The main brush of a robot vacuum swings on a steel pin that is laid into two open saddles from above. Each saddle needs a closure that keeps the pin down.

- Datum: the pin's axis. The pin is 4 mm across and turns by 5° in all.
- Two posts flank the pin, 10.6 mm apart between centres and 6.2 mm across. Their flat tops stand 2.1 mm above the axis, with pilot holes for 2.9 mm thread-forming screws.
- Worst load: the whole robot rests on the brush, and the frame's stop levers the pin upwards with 100 N at each saddle, midway between the posts.
- It must come off for service.
- Indoors, dusty. Two saddles per robot: 120,000 a year.

This is a short beam between two screws, loaded in the middle. The bending moment is 100 N × 10.6 mm / 4 = 265 N·mm. A plate 6.6 mm wide and 2 mm thick has a section modulus of 4.4 mm³, which gives 60 MPa. Plain ABS would yield at that, so I choose PA6-GF30.

The outline is a slot shape, 17.2 × 6.6 mm, that follows the posts with a 3.3 mm radius about each screw. The two 3.2 mm holes clear the screws and stay out of the highly stressed middle.

The underside is flat. Resting on the posts, it leaves 0.1 mm over the pin, so tight screws don't stop the pin from turning. With no undercut, the part drops out of a plain two-plate mould, and the same piece serves both saddles either way round.

The model, in CadQuery:

```python
"""Pivot clamp. Its underside lies on z = 0, 2.1 mm above the pin's axis, which runs along y."""

import cadquery as cq

CLEAR = 3.2

ends = [(way * 5.3, 0) for way in (1, -1)]

result = (
    cq.Workplane("XY")
    .slot2D(2 * 5.3 + 2 * 3.3, 2 * 3.3)
    .pushPoints(ends)
    .circle(CLEAR / 2)
    .extrude(2)
)
```
